This screw closes a wire terminal: its tip pushes on a fixed pad while its thread draws a steel cage toward the head.
- Datum: top of the pad, on the axis.
- Cage: M6 x 1 thread, from 0.4 to 4.45 above the pad when open, and 10 further up when closed.
- A loose plate with a 6.3 eye sits round the shank, from 14.9 to 15.9.
- Housing wall at 19.8 with a 7 mm hole: the driver comes through it, but the screw must never come out.
- Torque 2.5 N m, thrust 3 kN.
- Fitters carry both cross and flat drivers.
- The screw is live when in use. Indoor air.
- 200,000 a year.

Length follows from the room: 16 under the head plus a head 3.6 high makes 19.6, which leaves 0.2 before the wall. The head is 10 across, so it cannot leave through the 7 mm hole.

The cage climbs to 14.45, and the thread runs to 14.7 from the tip. It stops 1.3 short of the head, as thread rolling needs. The tip is chamfered to start in the cage.

Cold heading in 23MnB4 suits this number. The screw is hardened to class 8.8 and zinc plated. Thrust gives 3,000 / 20.1 = 149 MPa in the thread.

A cross 2.6 deep and a slot 1.4 deep take either driver. Under the wings of the cross 1 mm of head remains. The thrust goes through the tip, so only torque passes there: 2,500 / (2π x 2.675² x 1) = 56 MPa in shear.

The model, in CadQuery:

```python
"""Terminal screw. The origin is on the axis under the head, 16 above the top of the pad; z points to the driver."""

from math import cos, radians, sin
import cadquery as cq

SCREW_D = 6
SCREW_L = 16
SCREW_BLANK = 5.35
RUN_OUT = 1.3
HEAD_D, HEAD_H, HEAD_R, CROSS_DEPTH, SLOT_W, SLOT_DEPTH = 10, 3.6, 1, 2.6, 1, 1.4
CROSS_CORE = [(1.4, HEAD_H), (1.4, HEAD_H - CROSS_DEPTH), (0, HEAD_H - CROSS_DEPTH - 0.5)]  # centres the point of the driver


def polar(radius, angle):
    return radius * cos(radians(angle)), radius * sin(radians(angle))


def cross_outline():
    """Cross recess: four wings, with a small point between each two. The header sinks its walls upright, not tapered"""
    return [polar(r, 90 * k + a) for k in range(4) for r, a in ((1.5, -29), (3.2, -13), (3.2, 13), (1.5, 29), (2.6, 45))]


screw = (
    cq.Workplane("XZ")
    .moveTo(0, -SCREW_L)
    .lineTo(2.3, -SCREW_L)
    .lineTo(SCREW_D / 2, 0.7 - SCREW_L)
    .lineTo(SCREW_D / 2, -RUN_OUT)
    .lineTo(SCREW_BLANK / 2, -RUN_OUT)
    .lineTo(SCREW_BLANK / 2, 0)
    .lineTo(HEAD_D / 2, 0)
    .lineTo(HEAD_D / 2, HEAD_H - HEAD_R)
    .tangentArcPoint((HEAD_D / 2 - HEAD_R, HEAD_H), relative=False)
    .polyline(CROSS_CORE, includeCurrent=True)
    .close()
    .revolve(360, (0, 0, 0), (0, 1, 0))
)

head_top = cq.Workplane("XY", origin=(0, 0, HEAD_H))
cross = head_top.polyline(cross_outline()).close().extrude(-CROSS_DEPTH)
slot = head_top.box(HEAD_D + 1, SLOT_W, 2 * SLOT_DEPTH)

result = screw.cut(cross).cut(slot)
```
